Design the hidden carrier of an edge block in a speed-solving cube. Datum: cube centre; the block lies toward +x and +z, even about y = 0.

- Two coloured shells. The z shell's socket grips 2.32 mm across its ribs, at x = 16.7, y = 0, from z = 23.3 to 26.75. Its hook fits a 3 mm square section centred on y = 0, z = 16.7, from x = 19.6 to 23.1. The x shell swaps x and z. Both end 19.9 mm from the y axis.
- Two centres hold the block in. They cover it up to 9.2 mm from their axes (z and x), with undersides at 18.45 mm radius about x and z respectively. Their stems have 5.1 mm radius.
- Two corner feet, 18.4 mm radius about y, starting at y = ±5.5, must be held in. Corner walls stand at y = ±9.4.

Loads: 100 N inward on a shell; 20 N outward from a corner foot. Lubricated sliding; 2.4 million a year.

The block has to be held by two centres and hold two corners itself, so I make one arch about the y axis do both. It is 10 mm wide and up to 2.2 mm thick, and its ends are wings that start 5.5 mm out. That clears the stems by 0.4 mm and puts 3.7 mm under each centre.

Beyond the arch a thinner roof runs to 9.15 mm each side. Its underside is a 30 mm arc, 0.2 mm off the corner feet in the middle and further off toward the ends, to lead them in.

A flat neck, 3 mm thick, joins the arch to two square bars with 2.4 mm pegs, which the sockets grip by 0.08 mm. A 100 N push on the middle of one shell's face, at x = 18.7, acts 4.6 mm off the neck's root. There the neck is 5.2 mm wide, and if it takes the whole push, bending (34 MPa) and compression (4.5 MPa) come to about 39 MPa. ABS yields at 40 MPa or a little more, so it only just bears this. So the neck is widest at that end.

It is moulded in a plain two-plate tool parted at y = 0, with arch and roof drafted 1° both ways.

The model, in FreeCAD:

```python
"""Edge foot."""

from math import hypot, radians, sqrt, tan

import FreeCAD as App
import Part
from FreeCAD import Vector

SIDE = 56
FACE = SIDE / 2
PITCH = SIDE / 3
PLAY = 0.2  # between pieces that slide; between the blocks the springs close it, and it is drawn open
WALL_IN = (PITCH - PLAY) / 2  # sliding walls of the middle row
WALL_OUT = (PITCH + PLAY) / 2  # sliding walls of the outer rows
ROOT_R = 0.3  # inside corners
KNEE_R = 3
PEG_D, PEG_TOP, PEG_LEAD = 2.4, 26.2, 0.3
SOCKET_Z = 23.3
NODE, BAR = 16.7, 3  # square bars carry the pegs, and meet this far out on each axis
TRACK_R = 18.5
FOOT_R = TRACK_R - PLAY / 2
VAULT_R = TRACK_R + PLAY / 2
LEAD_R = 30
FOOT_STEP, WING = 5.5, 5  # where the feet of a layer begin, and half the arch between them
ARCH_R, ROOF_R, ARCH_DRAFT = 17.7, 19.9, 1
ROOF_HALF = 9.15
WING_R = 2
NECK_W = 5.6
NECK_ANGLE = 82


def slope(angle):
    return tan(radians(angle))


def polygon(points):
    return Part.Face(Part.makePolygon(points + points[:1]))


def uprights(shape, x):
    centres = [(edge, edge.CenterOfMass) for edge in shape.Edges]
    return [e for e, c in centres if abs(c.x - x) < 1e-3 and abs(c.z - FACE / 2) < 1e-3]


def peg():
    radius = PEG_D / 2
    shank = Part.makeCylinder(radius, PEG_TOP - PEG_LEAD - SOCKET_Z, Vector(NODE, 0, SOCKET_Z))
    tip = Part.makeCone(radius, radius - PEG_LEAD, PEG_LEAD, Vector(NODE, 0, PEG_TOP - PEG_LEAD))
    return shank.fuse(tip)


rise = slope(ARCH_DRAFT)
half = [
    (FOOT_STEP, 0),
    (FOOT_STEP + WING * rise, WING),
    (WALL_OUT, WING),
    (WALL_OUT + WALL_IN * rise, ROOF_HALF),
    (FACE, ROOF_HALF),
]
# The knee stands where the wall meets the end of the roof
half[3] = (WALL_OUT + WALL_IN * rise, ROOF_HALF)
plan = polygon([Vector(x, y, 0) for x, y in half + [(x, -y) for x, y in half[:0:-1]]])
plan = plan.extrude(Vector(0, 0, FACE))
plan = plan.makeFillet(KNEE_R, uprights(plan, half[3][0]))
plan = plan.makeFillet(WING_R, uprights(plan, half[1][0]))

# An arch whose ends are the wings under two centres, and a roof over the feet of two corners
part = polygon(
    [
        Vector(ROOF_R, 0, 0),
        Vector(ROOF_R - WALL_OUT * rise, WALL_OUT, 0),
        Vector(ARCH_R + WALL_OUT * rise, WALL_OUT, 0),
        Vector(ARCH_R, 0, 0),
        Vector(ARCH_R + WALL_OUT * rise, -WALL_OUT, 0),
        Vector(ROOF_R - WALL_OUT * rise, -WALL_OUT, 0),
    ]
).revolve(Vector(0, 0, 0), Vector(0, -1, 0), 90)
lead = (VAULT_R - LEAD_R) / sqrt(2)
for way in (-1, 1):
    part = part.cut(
        Part.makeCone(
            LEAD_R,
            LEAD_R + WING * rise,
            WING,
            Vector(lead, way * WING, lead),
            Vector(0, way, 0),
        )
    )
part = (
    part.common(plan)
    .common(plan.rotated(Vector(0, 0, 0), Vector(1, 0, 1), 180))
    .common(Part.makeCylinder(FOOT_R, SIDE, Vector(0, 0, FACE), Vector(0, 0, -1)))
    .common(Part.makeCylinder(FOOT_R, SIDE, Vector(FACE, 0, 0), Vector(-1, 0, 0)))
    .removeSplitter()
)

# A flat neck, widest at its root, and two bars, each with a shoulder and a peg
neck_h = NODE * sqrt(2) - TRACK_R
neck_top = NECK_W / 2 - neck_h / slope(NECK_ANGLE)
node = Vector(NODE, 0, NODE)
neck = polygon(
    [
        node + Vector(x, -BAR / 2, z)
        for x, z in [(-NECK_W / 2, -neck_h), (NECK_W / 2, -neck_h), (neck_top, 0), (-neck_top, 0)]
    ]
).extrude(Vector(0, BAR, 0))
neck = (
    neck.rotated(node, Vector(0, 1, 0), 45)
    .fuse(Part.makeBox(SOCKET_Z - NODE, BAR, BAR, node + Vector(0, -BAR / 2, -BAR / 2)))
    .fuse(Part.makeBox(BAR, BAR, SOCKET_Z - NODE, node + Vector(-BAR / 2, -BAR / 2, 0)))
    .removeSplitter()
)


def at_root(edge):
    c = edge.CenterOfMass
    return abs(c.y) < BAR / 2 + 0.1 and abs(c.x - c.z) < 4 and abs(hypot(c.x, c.z) - ROOF_R) < 0.5


part = part.fuse(neck).removeSplitter()
part = part.makeFillet(ROOT_R, [edge for edge in part.Edges if at_root(edge)])
part = part.fuse(peg()).fuse(peg().rotated(node, Vector(0, 1, 0), 90))

result = part
Part.show(result)
```
